- Link between the shoulder and elbow of a desktop teaching arm.
- Datum: the shoulder axis, and the common plane of the two neighbours' inner faces. The turret's upright and the forearm's elbow end lie on one side of that plane, this link on the other.
- From 13.7 mm off the elbow axis, the forearm's barrel slopes out past the plane at 45 degrees, and reaches its full bulge of 6 mm at 19.7 mm. The forearm folds to 35 degrees from this link, and the barrel then passes over the shank.
- Round the elbow axis the forearm's face has a recess of 9.5 mm radius, 1.4 mm deep, for the heads of the horn's screws.
- The elbow axis is parallel, 52 mm away.
- Each joint is driven by a servo horn 22 long: 7 mm hub, arms 1.5 thick tapering from 5.6, screw holes 14.4 apart. The horns' far faces are 3.7 mm (shoulder) and 2.1 mm (elbow) beyond the plane.
- Each horn's centre screw, with a 3.8 mm head, is driven from the far side, which is open.
- Static torque: 83 N mm at the shoulder, 45 at the elbow; either servo can stall at 180.
- It should be light, since the shoulder servo lifts it.
- Quantity: 150 a year.

Both horns enter from the same side, so the link can lie on its back while printing. The two seats are then top features and nothing needs support. It is PLA, with layers running from joint to joint.

Each joint gets a drum 18 mm thick, 26 mm across at the shoulder and 27 mm at the elbow. Their faces stop 0.5 mm short of the neighbours' plane, which makes the horn pockets 3.2 and 1.6 mm deep. The pockets fit hub and arm flanks with 0.1 mm play and leave the cut arm ends free. Two screws clamp each horn, and a 5 mm well from the back admits the centre screw and driver. At the elbow the heads of the two screws stand 1.6 mm out of the drum, and run in the forearm's recess with 0.3 mm to spare.

The shank between the drums is only 11.6 mm thick and narrows to 20 mm. That puts it 6.9 mm from the neighbours' plane, so the folded forearm's barrel clears it by 0.9 mm; it must not be made thicker. The elbow drum's rounded edge clears the barrel's slope by 1.1 mm, so the drum has little room to grow either. Taking the full stall torque of 180 N mm at the shank's waist, the stress is about 0.2 MPa if solid, so sparse infill is enough and saves weight.

The part in OpenSCAD (millimetres):

```openscad
// Upper arm. Its back lies on z = 0, with the shoulder axis at the origin.

$fn = 96;
eps = 0.01;

HORN_FACE = 11.9;
HORN_T = 1.5;
HORN_HUB_D = 7;
// the double-arm horn as supplied
HORN_SPAN = 32;
HORN_ROOT = 5.6;
HORN_TIP = 4;
HORN_HOLES = [5.2, 7.2, 9.2, 11.2, 13.2];
HORN_REACH = 11;
HORN_HOLE = HORN_HOLES[1];
HORN_PLAY = 0.1;
SNIP_PLAY = 0.4;
LEAD_IN = 0.4;
SMALL_PILOT = 1.6;
STUB_L = 6;
WELL_D = 5;  // the way to a horn's centre screw
HORN_PILOT = STUB_L - HORN_T + 0.7;  // depth of the pilots for the screws in its arms
SHOULDER_TABS = -14.7;
UPPER_L = 52;
HUB_D = 26;
ELBOW_D = 27;
ARM_T = 18;
ARM_BACK = 12;
SHANK_T = 11.6;
SHANK_W = 24;
SHANK_WAIST = 20;
FOREARM_Y = -12;
ELBOW_TABS = 4.3;

EDGE_R = 1.5;  // fillet round the front
EDGE_C = 0.6;  // chamfer round the back

SHOULDER_HORN = ARM_BACK - SHOULDER_TABS - HORN_FACE;
ELBOW_HORN = ARM_BACK - (FOREARM_Y - ELBOW_TABS) - HORN_FACE;

// radius of the shank's hollow flanks, from their chord and sagitta
WAIST_SAG = (SHANK_W - SHANK_WAIST) / 2;
WAIST_R = (pow(UPPER_L / 2, 2) + pow(WAIST_SAG, 2)) / (2 * WAIST_SAG);

// The supplied horn's hub and tapered arms, cut off square at the reach.
module horn_outline(reach, play = 0) {
    end = (HORN_SPAN - HORN_TIP) / 2;
    root = HORN_ROOT / 2 + play;
    tip = HORN_TIP / 2 + play;
    intersection() {
        union() {
            polygon([[-end, -tip], [0, -root], [end, -tip], [end, tip], [0, root], [-end, tip]]);
            circle(HORN_HUB_D / 2 + play);
        }
        square([2 * reach, HORN_SPAN], center = true);
    }
}

// For the 2 mm self-tapping screws, with a lead-in.
module pilot_hole(depth) {
    r = SMALL_PILOT / 2;
    translate([0, 0, -depth])
        cylinder(h = depth + eps, r = r);
    translate([0, 0, -0.3])
        cylinder(h = 0.3 + eps, r1 = r, r2 = r + 0.3 + eps);
}

// The room for a horn, sunk below z = 0: its hub and flanks locate it, and its snipped ends lie free.
module horn_pocket(depth, reach) {
    r = HORN_HUB_D / 2 + HORN_PLAY;
    translate([0, 0, -depth])
        linear_extrude(depth + eps)
            horn_outline(reach + SNIP_PLAY, HORN_PLAY);
    translate([0, 0, -LEAD_IN])
        cylinder(h = LEAD_IN + eps, r1 = r, r2 = r + LEAD_IN + eps);
}

// A horn's pocket, the pilots for the two screws that clamp its arms, and the well through which its centre screw goes in.
module horn_seat(depth, through) {
    horn_pocket(depth, HORN_REACH);
    translate([0, 0, -through - eps])
        cylinder(h = through - depth + 2 * eps, d = WELL_D);
    for (side = [-1, 1])
        translate([side * HORN_HOLE, 0, -depth])
            pilot_hole(HORN_PILOT);
}

// Cuts one hollow flank of the shank, with its fillet and chamfer; the flank faces +x.
module flank_cutter() {
    rotate([0, 0, -10])
        rotate_extrude(angle = 20, $fn = 720)
            polygon(concat(
                [[WAIST_R - WAIST_SAG - 1, -eps],
                 [WAIST_R + EDGE_C + eps, -eps],
                 [WAIST_R, EDGE_C]],
                [for (i = [0:24])
                    let (a = 180 - i * 90 / 24)
                    [WAIST_R + EDGE_R + EDGE_R * cos(a), SHANK_T - EDGE_R + EDGE_R * sin(a)]],
                [[WAIST_R + EDGE_R, SHANK_T + eps],
                 [WAIST_R - WAIST_SAG - 1, SHANK_T + eps]]
            ));
}

module shank() {
    difference() {
        translate([0, -SHANK_W / 2, 0])
            cube([UPPER_L, SHANK_W, SHANK_T]);
        for (side = [1, -1])
            translate([UPPER_L / 2, side * (SHANK_WAIST / 2 + WAIST_R), 0])
                rotate([0, 0, -side * 90])
                    flank_cutter();
    }
}

module drum(d) {
    r = d / 2;
    rotate_extrude()
        polygon(concat(
            [[0, 0], [r - EDGE_C, 0], [r, EDGE_C]],
            [for (i = [0:24])
                let (a = i * 90 / 24)
                [r - EDGE_R + EDGE_R * cos(a), ARM_T - EDGE_R + EDGE_R * sin(a)]],
            [[0, ARM_T]]
        ));
}

difference() {
    union() {
        shank();
        drum(HUB_D);
        translate([UPPER_L, 0, 0])
            drum(ELBOW_D);
    }
    // horn seats, and wells for the centre screws
    for (seat = [[0, SHOULDER_HORN], [UPPER_L, ELBOW_HORN]])
        translate([seat[0], 0, 0]) {
            translate([0, 0, ARM_T])
                horn_seat(ARM_T - seat[1], ARM_T);
            translate([0, 0, -eps])
                cylinder(h = LEAD_IN + eps, r1 = WELL_D / 2 + LEAD_IN + eps, r2 = WELL_D / 2);
        }
}
```
